- Vertical elbow shaft of a robot arm, fixed to the upper link's two bars; the next link turns on it. 200 a year.
- Datum: the arm's middle plane, height 0.
- Bearings: 15 × 24 × 5 at heights 19 to 24, and 12 × 21 × 5 at −18.5 to −23.5. They take 22 N m of bending as a couple.
- Bars: 12 mm bores that begin at 25 and −23.5 and grip outward. An M4 pinch screw crosses each at ±34.5, its centre 7.1 mm from the axis, on the side away from the shoulder.
- Drive: a 14-tooth pinion, module 0.8, shifted +0.4, at 16.8 mm, heights 12 to 18.5. Ratio 2:1; 3.8 N m rated, 9.3 at peak.
- Cables of 3.6 and 1.8 mm come along a groove under the lower bar, from the shoulder side. They must pass into the turning link between heights −14 and 4.
- The bars must neither turn nor slide off.

The wheel needs 28 teeth, and its root is only 19.8 mm across. A separate wheel on the 15 mm seat would have 2.4 mm under its teeth and no room for a key. I cut the teeth on the shaft itself: turned and hobbed in 16MnCr5, teeth case-hardened, seats ground.

The bearings' middles are 42.5 mm apart, so 22 N m loads each with about 520 N. The shaft steps down outward from the wheel, so each bearing slides on from its own end. The seats are 0.01 mm over size; the ends are 0.03 mm under, to slip into the bars.

A notch at each end, its floor 5 mm from the axis, takes the pinch screw and locks the bar both ways.

A 7.5 mm bore from below passes both cables. They enter through a slot at the lower end and leave by a 7 mm wide window in the waist. The bore stops at height 5, so the shaft is solid under the wheel. At the lower notch only 1.25 mm of wall remains.

The part in FreeCAD (millimetres):

```python
"""Swing shaft."""

import math
import FreeCAD as App
import Part
from FreeCAD import Vector

CORE_ROOM = (-17.5, 20)
BAR_SCREW = (7.1, 6.5, 34.5)
SERVO_H = 29
MODULE, SHIFT, BACKLASH, GEAR_W, GEAR_GAP = 0.8, 0.4, 0.05, 6.5, 0.5
SWING_TEETH = 28
GEAR_ROOM = GEAR_W + 2 * GEAR_GAP
BEARINGS = {"6801": (12, 21, 5), "6802": (15, 24, 5), "6003": (17, 35, 10)}  # bore, outside, width
TIGHT = 0.01
EASY = -0.03
SHAFT_D = 14.5
COLLAR_D = 17.5
SHAFT_BORE = 7.5
NOTCH = (5, 5)
SWING_WAIST, SWING_SEAT, LOW_SEAT, SWING_END, SWING_SERVO_Z = 13.2, 20, 18.5, 38.5, CORE_ROOM[0] + SERVO_H
SWING_WINDOW = (-14, 4)
SWING_EXIT = (-SWING_END - 4, -32)
Z = Vector(0, 0, 1)


def span(half):
    return -half, half


def block(x, y, z):
    """A box between pairs of coordinates."""
    return Part.makeBox(x[1] - x[0], y[1] - y[0], z[1] - z[0], Vector(x[0], y[0], z[0]))


def turned(points):
    """A body of revolution about z through (radius, z) points."""
    corners = [Vector(r, 0, z) for r, z in points]
    section = Part.Face(Part.makePolygon(corners + corners[:1]))
    return section.revolve(Vector(0, 0, 0), Z, 360)


def stepped(steps, bevel=0.3):
    """Outline of a shaft from steps (diameter, from, to); each step that stands proud has a lead-in."""
    points = []
    for k, (d, z0, z1) in enumerate(steps):
        before, after = (steps[j][0] if 0 <= j < len(steps) else 0 for j in (k - 1, k + 1))
        points += [(d / 2 - bevel, z0), (d / 2, z0 + bevel)] if d - before > 2 * bevel + 0.01 else [(d / 2, z0)]
        points += [(d / 2, z1 - bevel), (d / 2 - bevel, z1)] if d - after > 2 * bevel + 0.01 else [(d / 2, z1)]
    return [(0, steps[0][1]), *points, (0, steps[-1][2])]


def gear_tip(teeth, shift):
    return MODULE * (teeth + 2 + 2 * shift)


def gear_section(teeth, shift, z=0):
    """Involute teeth of 20 degrees, the first on +x."""
    angle, pitch = math.radians(20), MODULE * teeth / 2
    base, tip, root = pitch * math.cos(angle), gear_tip(teeth, shift) / 2, pitch - MODULE * (1.25 - shift)
    middle = (base + tip) / 2

    def flank(r, tooth, side):
        a = math.acos(min(1, base / r))
        half = (math.pi / 2 + 2 * shift * math.tan(angle) - BACKLASH / MODULE) / teeth + math.tan(angle) - angle - math.tan(a) + a
        turn = 2 * math.pi * tooth / teeth + side * half
        return Vector(r * math.cos(turn), r * math.sin(turn), z)

    edges = []
    for k in range(teeth):
        edges += [
            Part.makeLine(flank(root, k, -1), flank(base, k, -1)),
            Part.Arc(flank(base, k, -1), flank(middle, k, -1), flank(tip, k, -1)).toShape(),
            Part.makeLine(flank(tip, k, -1), flank(tip, k, 1)),
            Part.Arc(flank(tip, k, 1), flank(middle, k, 1), flank(base, k, 1)).toShape(),
            Part.makeLine(flank(base, k, 1), flank(root, k, 1)),
            Part.makeLine(flank(root, k, 1), flank(root, (k + 1) % teeth, -1)),
        ]
    return Part.Face(Part.Wire(edges))


SMALL, LARGE = BEARINGS["6801"][0], BEARINGS["6802"][0]
SLOT_W, ROOT_R = 7, 0.5  # the cables' way into a shaft; where a wheel meets the long side of its shaft

gear_at = SWING_SERVO_Z + GEAR_GAP
seat = SWING_SERVO_Z + GEAR_ROOM
steps = [
    (SMALL + EASY, -SWING_END, -LOW_SEAT - 5),
    (SMALL + TIGHT, -LOW_SEAT - 5, -LOW_SEAT),
    (SWING_WAIST, -LOW_SEAT, gear_at),
    (gear_tip(SWING_TEETH, -SHIFT), gear_at, gear_at + GEAR_W),
    (COLLAR_D, gear_at + GEAR_W, seat),
    (LARGE + TIGHT, seat, SWING_SEAT + 4.8),
    (SMALL + EASY, SWING_SEAT + 4.8, SWING_END),
]
bore = (-SWING_END, 5)


def geared_shaft():
    blank = turned(stepped(steps))
    root_edges = [e for e in blank.Edges
                  if isinstance(e.Curve, Part.Circle) and e.Curve.Radius < 10 and abs(e.Curve.Center.z - gear_at) < 0.01]
    blank = blank.makeFillet(ROOT_R, root_edges)
    gaps = Part.makeCylinder(gear_tip(SWING_TEETH, 1) / 2, GEAR_W, Vector(0, 0, gear_at))
    gaps = gaps.cut(gear_section(SWING_TEETH, -SHIFT, gear_at).extrude(Z * GEAR_W))
    return blank.cut(gaps).cut(Part.makeCylinder(SHAFT_BORE / 2, bore[1] - bore[0], Vector(0, 0, bore[0])))


def cable_slot(z0, z1):
    """Slot into the bore, from -x."""
    r = SLOT_W / 2
    a, b = Vector(0, -r, z0 + r), Vector(0, r, z0 + r)
    c, d = Vector(0, r, z1 - r), Vector(0, -r, z1 - r)
    outline = Part.Wire([
        Part.Arc(a, Vector(0, 0, z0), b).toShape(),
        Part.makeLine(b, c),
        Part.Arc(c, Vector(0, 0, z1), d).toShape(),
        Part.makeLine(d, a),
    ])
    return Part.Face(outline).extrude(Vector(-SHAFT_D, 0, 0))


part = geared_shaft()
part = part.cut(cable_slot(*SWING_WINDOW))
part = part.cut(cable_slot(*SWING_EXIT))
for z in span(BAR_SCREW[2]):
    part = part.cut(block((NOTCH[0], SMALL), span(SMALL), (z - NOTCH[1] / 2, z + NOTCH[1] / 2)))

result = part
Part.show(result)
```
